A bench instrument has its mains wiring in a bay at the rear, and this piece closes that bay from behind.

Positions are x from the middle, y forward from the cabinet's rear and z up from the bench, in mm.
- It stands between two side walls 440 apart.
- It lies against the base's rear edge and a cross member, both at y 28.
- M4 threads: in the base at z 47.5, x −204, 0, 204; in the cross member at z 633, x ±213.
- The base's underside is at z 40.
- The top cover has a flange hanging down to z 654, its rear face at y 29.
- A sliding curtain passes behind, up to y 13, and from z 655 turns forward over the panel, its inner side on a radius of 32 about y 45, z 655. It must touch neither panel nor screw heads (3.1 high).
- No opening may give access to the mains; removal needs a tool.
- The panel must be earthed: a lead from the mains bay ends in an M4 ring lug on its front face, at x −185, z 120.
- 20 a year.

This is a plain cover with no load but handling, so a flat sheet does it: 2 mm steel, laser cut and powder coated. At 20 a year that needs no tooling, and five screws hold it flat without folded edges.

It is 439 mm wide, which leaves 0.5 mm at each side wall for the coating and for lifting it out. The lower edge is level with the base at z 40. The upper edge goes to z 672, so it overlaps the cover's flange by 18 mm and no finger or tool finds a straight way in.

The sheet's rear face comes to y 26 and the screw heads to about y 23, which leaves the curtain 10 mm. At the upper edge, where the curtain turns forward, it is 6.5 mm: the edge lies √(19² + 17²) = 25.5 from the centre of the bend, and the curtain 32. The holes are 4.5 mm for M4. I leave out vents and sockets altogether, since the curtain would cover them and the mains lies just behind.

With powder coat under them the screws are no sure earth: a loose mains wire could make the whole sheet live. So the panel has an earth terminal of its own, an M4 x 10 weld stud on the front face at x −185, z 120. It is welded on before coating and masked, so that the lug meets bare metal.

CAD program (FreeCAD, mm):

```python
"""Back panel, drawn flat: x from the middle, y for the height over the bench, z from the front face toward the rear."""

import FreeCAD as App
import Part
from FreeCAD import Vector

WIDTH = 460
CHEEK_T = 10
HALF = WIDTH / 2 - CHEEK_T  # middle to a cheek's inner face
BOTTOM = 40  # bench to the underside of cheeks and base
SHEET = 2
PANEL_W = 2 * HALF - 1
CLEAR = {3: 3.4, 4: 4.5, 5: 5.5, 6: 6.6}  # clearance holes
BACK_TOP = 672
BASE_T = 15
BASE_MID = BOTTOM + BASE_T / 2
EDGE_SCREW_X = (-204, 0, 204)
UPPER_SCREW_X, UPPER_SCREW_Z = (-213, 213), 633
BACK_EARTH = (-185, 120)  # weld stud M4 for the earth lead
WELD_STUD_D, WELD_STUD_L, WELD_FLANGE_D, WELD_FLANGE_T = 4, 10, 5.5, 1


def pierce(shape, d, centres):
    """Round holes through the sheet."""
    holes = [Part.makeCylinder(d / 2, SHEET + 2, Vector(x, y, -1)) for x, y in centres]
    return shape.cut(holes)


def span(width, start, end):
    """A sheet, centred across, from start to end."""
    return Part.makeBox(width, end - start, SHEET, Vector(-width / 2, start, 0))


panel = span(PANEL_W, BOTTOM, BACK_TOP)
panel = pierce(panel, CLEAR[4], [(x, BASE_MID) for x in EDGE_SCREW_X] + [(x, UPPER_SCREW_Z) for x in UPPER_SCREW_X])

# on the front face, welded before coating and masked
earth = Vector(*BACK_EARTH, 0)
down = Vector(0, 0, -1)
flange = Part.makeCylinder(WELD_FLANGE_D / 2, WELD_FLANGE_T, earth, down)
stud = Part.makeCylinder(WELD_STUD_D / 2, WELD_STUD_L, earth, down)

result = panel.fuse(flange).fuse(stud).removeSplitter()
Part.show(result)
```
